We need the front face of a small camera drone's hull. Datum: x from the centre line, z up from the ground, y rearward from the rotors' centre, so the nose is negative.

The main body ends at y −63.5, 32.5 mm each side. Its deck (z 40.5 to 41.6) reaches forward to y −73, where it has narrowed to 20.5 mm each side. A lamp board, 39 x 7 x 0.8 mm and centred at z 43.5, lies on lugs there with its front face at y −73.8. Two 1.7 mm thread-forming screws come forward through both at x ±16.3, z 43.7, and reach y −77.8. The top shell's underside is about 48 mm up in the middle and 45 at the sides.

Show a light bar of 25.6 x 2.7 mm at z 42.7, and two glued discs, 8.2 mm across, at x ±28, z 40.3, facing 27° outward. A camera bracket 34 mm wide moves at z 35 to 36.2 below the deck, and a tab 18 mm wide bends down from its front, which reaches y −75.6; leave it free. No flight loads; 0 to 40 °C; 100,000 a year.

This is a visible cover with curved faces and no flight load, so I mould it in ABS and pull the tool fore and aft. The middle wall is 1.2 mm. The angled corner faces are 2 mm thick, so a 0.7 mm recess for each disc still leaves 1.3 mm.

Those faces look 27° outward, and a straight-sided recess would lock in the tool. I give the recess a 35° cone, which needs no slide. Its 8.4 mm floor locates the 8.2 mm disc.

Two 3.6 mm bosses run back to the lamp board at y −73.8, so the same screws hold board and fascia, and go 4 mm into the plastic: 2.6 mm of full thread and a 1.4 mm point, enough for a cover that carries no load. The floor is open in the middle for the moving bracket. The top is open too, because the shell closes it, and the sides of that opening lean more than the other walls so that the tool's steel can shut there. The front's lower edge has a 0.5 mm radius.

The model, in CadQuery:

```python
"""Nose fascia."""

import math
import cadquery as cq

WALL, THIN = 1.1, 1.0
DRAFT = 1.0
PIN_DRAFT = 0.6
SHUT_OFF = 3
CORNER = 0.5
BIG_PILOT, BIG_BOSS = 1.35, 3.8  # thread-forming screws of the shells
SKY = 55
NOSE_Y = -63.5
DECK_Y = -73
CREASE, EAVE, WING = (16.2, 51), (23.2, 48.5), (40, 46)
CROWN = [(-86, 51.6), (-15, 52.3), (57, 51.4)]
BROW_Y, BROW = -38, [(30, 53.4), (36.5, 50.4), (46, 48.8)]  # radius and height of the fall to the nose
EDGE_BLEND = 0.5
FASCIA_PLAN = [(0, -83.2, 90), (22, -78.6, 3), (23, -73.3), (33.6, -67.9, 1.2), (33.6, -55)]
FASCIA_INSIDE = [(0, -82, 90), (21, -77.6, 2), (21.7, -71.7), (33.6, -65.7), (33.6, -55)]
FASCIA_Z, EYE_Z, EYE_X, EYE_D, EYE_DEPTH = 35, 40.3, 28, 8.2, 0.7
BAR, BAR_Z = (25.6, 2.7), 42.7
FASCIA_SCREWS = [(16.3, 43.7), (-16.3, 43.7)]
LAMP_BOARD = (39, 7, 0.8)
CHIN_Y = -75.6


def slope(degrees):
    return math.tan(math.radians(degrees))


def both(half):
    """A whole outline from its left half, which runs from front to back."""
    return [*half, *((-p[0], *p[1:]) for p in reversed(half) if p[0])]


def outline(wp, points, inset=0.0):
    """Draws a wire through the corners (x, y) or (x, y, radius), moved inward by inset."""
    if sum(a[0] * b[1] - a[1] * b[0] for a, b in zip(points, [*points[1:], points[0]])) < 0:
        points = points[::-1]
    corners = []
    for k, p in enumerate(points):
        here = cq.Vector(*p[:2])
        come = (here - cq.Vector(*points[k - 1][:2])).normalized()
        go = (cq.Vector(*points[(k + 1) % len(points)][:2]) - here).normalized()
        left = cq.Vector(-come.y - go.y, come.x + go.x) * (1 / (1 + come.dot(go)))
        turn = math.atan2(come.cross(go).z, come.dot(go))
        radius = max(p[2] - math.copysign(1, turn) * inset, 0.2) if len(p) > 2 and p[2] else 0
        here = here + left * inset
        if radius:
            reach = radius * abs(math.tan(turn / 2))
            middle = here + left.normalized() * math.copysign(radius / math.cos(turn / 2) - radius, turn)
            corners.append((here - come * reach, middle, here + go * reach))
        else:
            corners.append((here,))
    start = corners[0][0]
    wp = wp.moveTo(start.x, start.y)
    for k, corner in enumerate(corners):
        if k:
            wp = wp.lineTo(corner[0].x, corner[0].y)
        if len(corner) > 1:
            wp = wp.threePointArc((corner[1].x, corner[1].y), (corner[2].x, corner[2].y))
    return wp.close()


def pad(points, z0, z1, draft=DRAFT, on="XY"):
    """Extrudes an outline from z0 to z1, narrowing by the draft on the way."""
    base = outline(cq.Workplane(on).workplane(offset=z0), points)
    if not draft:
        return base.extrude(z1 - z0)
    return outline(base.workplane(offset=z1 - z0), points, abs(z1 - z0) * slope(draft)).loft(ruled=True)


def bosses(spots, d, z0, z1, draft=PIN_DRAFT, on="XY"):
    """Round posts from z0 to z1, d across at z1 and wider by the draft at z0."""
    height = abs(z1 - z0)
    post = cq.Solid.makeCone(
        d / 2 + height * slope(draft), d / 2, height, cq.Vector(0, 0, z0), cq.Vector(0, 0, math.copysign(1, z1 - z0))
    )
    return cq.Workplane(on).pushPoints(spots).eachpoint(lambda loc: post.moved(loc), True)


CENTRE = [(0, 0)]
AHEAD = "XZ"  # sketches in (x, z), heights in -y


def roof(drop=0.0):
    """All that lies under the roof, lowered by drop: a crowned panel, two hollow slopes, and the brow that falls to the nose."""
    left, right = ([(s * x, z - drop) for x, z in (WING, EAVE, CREASE)] for s in (-1, 1))
    sections = [
        cq.Workplane(AHEAD, origin=(0, y, 0))
        .moveTo(*left[0])
        .threePointArc(left[1], left[2])
        .threePointArc((0, crown - drop), right[2])
        .threePointArc(right[1], right[0])
        .lineTo(WING[0], 0)
        .lineTo(-WING[0], 0)
        .close()
        .val()
        for y, crown in CROWN
    ]
    body = cq.Workplane(obj=cq.Solid.makeLoft(sections))
    (r0, z0), (r1, z1), (r2, z2) = BROW
    brow = [(r0, z0 - drop), (r1, z1 - drop, 6), (2 * r2 - r1, 2 * z2 - z1 - drop), (2 * r2 - r1, SKY + 5), (r0, SKY + 5)]
    fall = outline(cq.Workplane(AHEAD, origin=(0, BROW_Y, 0)), brow).revolve(180, (0, 0, 0), (0, -1, 0))
    return body.cut(fall)


def eye_plane(side):
    """On the face of a corner pod, with z outward."""
    (x0, y0), (x1, y1, _) = FASCIA_PLAN[2:4]
    return cq.Plane(
        origin=(side * EYE_X, y0 + (EYE_X - x0) * (y1 - y0) / (x1 - x0), EYE_Z),
        xDir=(x1 - x0, side * (y1 - y0), 0),
        normal=(side * (y1 - y0), x0 - x1, 0),
    )


def fascia_face(inside=False, narrower=0.0):
    """The fascia seen from ahead: the middle reaches the roof, the pods end under its slopes."""
    hip, neck = cq.Vector(28, 45.95), cq.Vector(22.6, 47.4)
    neck = neck + (neck - hip) * (narrower / (hip.x - neck.x))
    foot, eave, top = (1.8, 1.8, neck.x) if inside else (1.6, 1.2, 21.9)
    return both([(33.5, FASCIA_Z, foot), (33.5, 45.05, eave), (hip.x, hip.y), (neck.x, neck.y), (top, SKY)])


FASCIA_BACK = -NOSE_Y + 0.05


def fascia_room():
    """The room behind the fascia, with the opening in its floor for the camera bracket; the sides of its open top lean more than the rest."""
    depth = 21
    back = outline(cq.Workplane(AHEAD).workplane(offset=FASCIA_BACK - 1), fascia_face(True), THIN)
    front = fascia_face(True, depth * (slope(SHUT_OFF) - slope(DRAFT)))
    room = outline(back.workplane(offset=depth), front, THIN + depth * slope(DRAFT)).loft(ruled=True)
    room = room.intersect(pad(both(FASCIA_INSIDE), FASCIA_Z - 1, SKY + 1, draft=0))

    def ahead(edge):
        box = edge.BoundingBox()
        top = EAVE[1] - 1.5 if abs(edge.Center().x) > FASCIA_PLAN[2][0] else EYE_Z
        return box.ymax < NOSE_Y - 2 and box.zmax < top

    room = room.edges().filter(ahead).fillet(CORNER)
    return room.union(pad(both([(19, CHIN_Y - 1, 2), (21, NOSE_Y + 1)]), FASCIA_Z - 1, FASCIA_Z + 2, draft=0))


def make_nose_fascia():
    part = pad(fascia_face(), FASCIA_BACK, FASCIA_BACK + 20, on=AHEAD)
    part = part.intersect(pad(both(FASCIA_PLAN), FASCIA_Z - 1, SKY + 1, draft=0))

    def rim(edge):
        box = edge.BoundingBox()
        return box.ymax < NOSE_Y - 3 and box.zmax < EYE_Z

    part = part.edges("not |Z").filter(rim).fillet(EDGE_BLEND)
    part = part.cut(fascia_room()).intersect(roof(WALL + 0.03))
    part = part.union(bosses(FASCIA_SCREWS, BIG_BOSS - 0.2, 79, -DECK_Y + LAMP_BOARD[2], on=AHEAD))
    part = part.cut(bosses(FASCIA_SCREWS, BIG_PILOT - 0.05, -DECK_Y, 78.4, on=AHEAD))
    bar = (
        cq.Workplane(AHEAD, origin=(0, -78, BAR_Z))
        .rect(*BAR)
        .extrude(6)
        .edges("|Y")
        .fillet(BAR[1] / 2 - 0.05)
    )
    part = part.cut(bar)
    for side in (1, -1):
        part = part.cut(bosses(CENTRE, EYE_D + 0.2, 0.1, -EYE_DEPTH, draft=35, on=eye_plane(side)))
    return part


result = make_nose_fascia()
```
